A forklift's mast tilts on two crosswise pins at its foot, 2 degrees forward and 4 back. This part, one on each side, joins the mast to its pin; 300 a year.

Take the pin's axis as datum. The mast's flat steel back is 55 ahead, and runs upward from 50 below. A foot plate on the mast reaches back to 22 ahead of the axis; its top is 50 below. The deck's cut-out ends 60 behind.

The pin is 40 mm across and is held by chassis walls 35 apart. The mast's outer side runs 5 from the outer wall. Leave room on the inner side for a thrust face and for shims, as welded widths vary.

At rated load the mast presses on each pin with 20 kN. Nobody will grease it.

With no grease, the pin runs in a PTFE-lined flanged bush, 40 x 44, so the lug's bore is finished at 44. On 24 mm of bush, 20 kN is about 21 MPa, low for such a lining at this slow swing.

The lug is 25 mm S355 plate, flush with the mast's outer side. That leaves 5 mm inboard for the bush's 2 mm flange and a shim of about 2.5.

The pin stands 55 behind the mast, so the load also tries to peel the lug off. The lug therefore runs 140 up the mast's back, for a joint 185 long; the bending there is about 8 MPa. It tapers upward, as the moment does. Below, it stops 45 under the axis, 5 clear of the foot plate, and behind it is rounded 45 from the axis.

It is laser cut and tumbled. A bore cut at its finished 44 would leave nothing to ream, so the laser cuts it at 42, as the model shows it. That leaves 1 mm a side, and it is bored and reamed to 44 in line with its twin after the mast is welded.

The model, in CadQuery:

```python
"""Pivot lug. x runs rearward and y up from the floor; the pin's axis is at PIVOT, not at the origin."""

import cadquery as cq

THICK = 25
MAST_Y = 195
UPRIGHT_D = 200
MAST_REAR = MAST_Y + UPRIGHT_D
PIVOT = (450, 150)
PIVOT_BORE = 44
BORE_STOCK = 2  # the laser cuts the bore so much smaller; it is bored and reamed after the mast is welded

y, z = PIVOT
result = (
    cq.Workplane("XY")
    .polyline([(MAST_REAR, z - 45), (y + 45, z - 45), (y + 45, z + 25), (MAST_REAR + 15, z + 140), (MAST_REAR, z + 140)])
    .close()
    .extrude(THICK)
    .edges("|Z and >X")
    .fillet(42)
    .faces(">Z")
    .workplane(origin=(y, z, THICK))
    .hole(PIVOT_BORE - BORE_STOCK)
)
```
